- Anchors one end of an extension spring on a rocking plate in a robot's shoulder.
- The plate is 10 thick and has an M8 thread right through it. Datum: the plate's face on the spring's side.
- The spring's centre line runs parallel to that face, 14 away from it.
- Its end is an open hook of 3 mm wire, 12 mean diameter, with an opening of 4.5. The hook has to be slipped on by hand tools and must rock a little as the plate swings.
- Pull: 203 N at rest, 375 N at the most, always along the centre line.
- The post must face the pull exactly and stay so under constant reversal.
- Indoor, dry; 18 a year.

The pull is fixed in direction, but a thread stops wherever it likes. So the post is turned until its eye lies across the pull, then locked with a thin jam nut. The thread leaves 1 mm beyond the nut's 4 for this. Half a turn of M8 needs only 0.63.

It is turned from C45 with an M8 stud 11.5 long and a head of 10. The head is milled to a blade 3 thick and drilled 5 for the 3 mm wire. That leaves a wall of 2.5 beside the eye, which the hook's 4.5 opening passes over. Both sides of the eye are countersunk 1 mm, so that the hook rocks on a slope and not on a sharp edge.

At 375 N the thread bends above the nut: 375 × 10 on a 6.47 core is 141 MPa, well within C45. The finished post is blackened against rust.

CAD program (OpenSCAD, mm):

```openscad
// Spring post.

$fn = 96;

PITCH = 1.25;  // M8
NUT = [13, 4];  // across flats, height; M8 is a thin nut
YOKE_Z = 67;
SPRING_Z = 53;  // the spring's centre line; YOKE_Z is the plate's face, both measured along the shoulder's axis
YOKE_POST = [8, 11.5, 10, 5];  // size, stud, head, eye
// a post is turned until its eye lies across the pull, then its jam nut is tightened
POST_BLADE = 3;
EYE_SINK = 1;
EYE_WALL = 3;
POST_SETTING = 1;
STUD_CHAMFER = 1;
HEAD_CHAMFER = 0.8;
eps = 0.01;

// Above the face that a spring post is screwed into: room for the jam nut, and for lining the eye up.
post_thread_end = NUT[1] + POST_SETTING;

// The turned blank, about z.
module blank(size, stud, neck, head, top) {
    rotate_extrude()
        polygon([
            [0, -stud],
            [size / 2 - STUD_CHAMFER, -stud],
            [size / 2, -stud + STUD_CHAMFER],
            [size / 2, neck],
            [head / 2, neck],
            [head / 2, top - HEAD_CHAMFER],
            [head / 2 - HEAD_CHAMFER, top],
            [0, top]
        ]);
}

// The eye's hole along z, countersunk at both faces of the blade.
module eye_hole(eye) {
    cylinder(d = eye, h = POST_BLADE, center = true);
    for (side = [0, 1])
        mirror([0, 0, side])
            translate([0, 0, POST_BLADE / 2 - EYE_SINK])
                cylinder(r1 = eye / 2, r2 = eye / 2 + EYE_SINK + eps, h = EYE_SINK + eps);
}

// z = 0 is the face that it is screwed into; the eye runs along x, across the pull, and is countersunk for the hooks to rock in.
module eye_post(size, stud, head, eye, height) {
    neck = post_thread_end + 2 * PITCH;
    top = height + eye / 2 + EYE_WALL;
    difference() {
        blank(size, stud, neck, head, top);
        for (side = [-1, 1])
            translate([side * (POST_BLADE + head) / 2 - head / 2, -head / 2, height - eye / 2 - EYE_WALL])
                cube([head, head, top]);
        translate([0, 0, height])
            rotate([0, 90, 0])
                eye_hole(eye);
    }
}

eye_post(YOKE_POST[0], YOKE_POST[1], YOKE_POST[2], YOKE_POST[3], YOKE_Z - SPRING_Z);
```
